A rubber track runs over a toothed wheel at the robot's rear. On each side of the teeth a disc carries the belt. Design that disc; distances are from the track's middle plane.

- The belt's inside lies at radius 79 mm. Its guide lugs end at 41 mm, its edge at 75 mm.
- Shaft 30 mm, with a key 8 × 7 × 20 centred at 57 mm that stands 3 mm out of the shaft.
- The disc butts against a bearing's inner ring, 44.6 mm across, at 42 mm. It must not touch the outer ring.
- On its outer side, at 73.5 mm, a hub 60 mm across or, on the far disc, an end plate 40 mm across presses with a clamp of 15 kN.
- The bearing's housing and its circlip fill radii 31 to 58 mm; the housing stands out to 52 mm.
- Radial load 1.5 kN at peak; mud and stones.
- 800 a year.

The clamp settles the material. Plastic would creep under 15 kN and let the shaft's stack go loose, so the disc is 6061 aluminium, machined from a sawn slug and hard anodised.

A boss of 42 mm reaches in to the bearing and stays inside its 44.6 mm inner ring. Its chamfered end bears 15,000 / 540 mm² = 28 MPa. On the other side a flat land of 60 mm meets the hub or the end plate.

The belt runs on a rim from 47 to 73.5 mm, which is 6 mm outside the lugs. The bearing's housing stands out further than 47 mm, so the back is dished 12.5 mm deep and clears it by 7.5 mm. With an 8 mm dish in the front, a 6 mm web remains, and both dishes take out weight. The web has six 13 mm holes. The keyway is broached right through.

CAD program (build123d, mm):

```python
"""Drive disc."""

import math
from build123d import *

DISH_DEPTH = 8
DISH_HOLE = 13
SPROCKET_BEARING = (30, 44.6, 72, 19)
SPROCKET_R = 79
DISC_BACK_V, DISC_END_V, DISC_BOSS_R, DISC_PITCH_R = 47, 73.5, 21, 50
DISC_DISH, DISC_BACK_DISH, DISC_BACK_DEPTH = (30, 70), (24, 73), 12.5
SHAFT_D = 30
KEY_W = 8
KEY_GROOVE = 3.3
HUB_HALF = 23


def toward(point, length, angle):
    return (point[0] + length * math.cos(math.radians(angle)), point[1] + length * math.sin(math.radians(angle)))


def bearing_of(a, b):
    return math.degrees(math.atan2(b[1] - a[1], b[0] - a[0]))


def outline(corners):
    """A polygon; a corner's third number is its radius."""
    with BuildSketch(mode=Mode.PRIVATE) as shape:
        with BuildLine():
            Polyline(*[c[:2] for c in corners], close=True)
        make_face()
        for c in corners:
            if len(c) > 2:
                fillet(shape.vertices().sort_by_distance((*c[:2], 0))[0], c[2])
    face = shape.sketch.face()
    return face if face.normal_at().Z > 0 else -face


def lathe_section(corners):
    """Half the section of a round piece, from (radius, z); a corner's third number is its chamfer."""
    points = []
    for before, c, after in zip(corners[-1:] + corners[:-1], corners, corners[1:] + corners[:1]):
        points += [toward(c, c[2], bearing_of(c, n)) for n in (before, after)] if len(c) > 2 else [c]
    return Plane.XZ * outline(points)


def circle_points(pcd, count, start=45, centre=(0, 0)):
    return [toward(centre, pcd / 2, start + 360 * k / count) for k in range(count)]


def keyed_bore(d):
    with BuildSketch(mode=Mode.PRIVATE) as bore:
        Circle(d / 2)
        Rectangle(d / 2 + KEY_GROOVE, KEY_W, align=(Align.MIN, Align.CENTER))
    return bore.sketch


BEARING_OUT_V = HUB_HALF + SPROCKET_BEARING[3]
DISC_HOLES = circle_points(2 * DISC_PITCH_R, 6, 30)

bore, boss = SHAFT_D / 2 + 0.01, DISC_BOSS_R
with BuildPart() as disc:
    revolve(lathe_section([(bore, BEARING_OUT_V, 0.5), (boss, BEARING_OUT_V, 0.5), (boss, DISC_BACK_V), (SPROCKET_R, DISC_BACK_V, 2), (SPROCKET_R, DISC_END_V, 2), (bore, DISC_END_V, 0.5)]), Axis.Z)
    for face, (inner, outer), depth in ((DISC_END_V, DISC_DISH, -DISH_DEPTH), (DISC_BACK_V, DISC_BACK_DISH, DISC_BACK_DEPTH)):
        with BuildSketch(Plane.XY.offset(face)):
            Circle(outer)
            Circle(inner, mode=Mode.SUBTRACT)
        extrude(amount=depth, mode=Mode.SUBTRACT)
    with Locations(DISC_HOLES):
        Hole(DISH_HOLE / 2)
    extrude(keyed_bore(SHAFT_D), DISC_END_V, mode=Mode.SUBTRACT)

result = disc.part
```
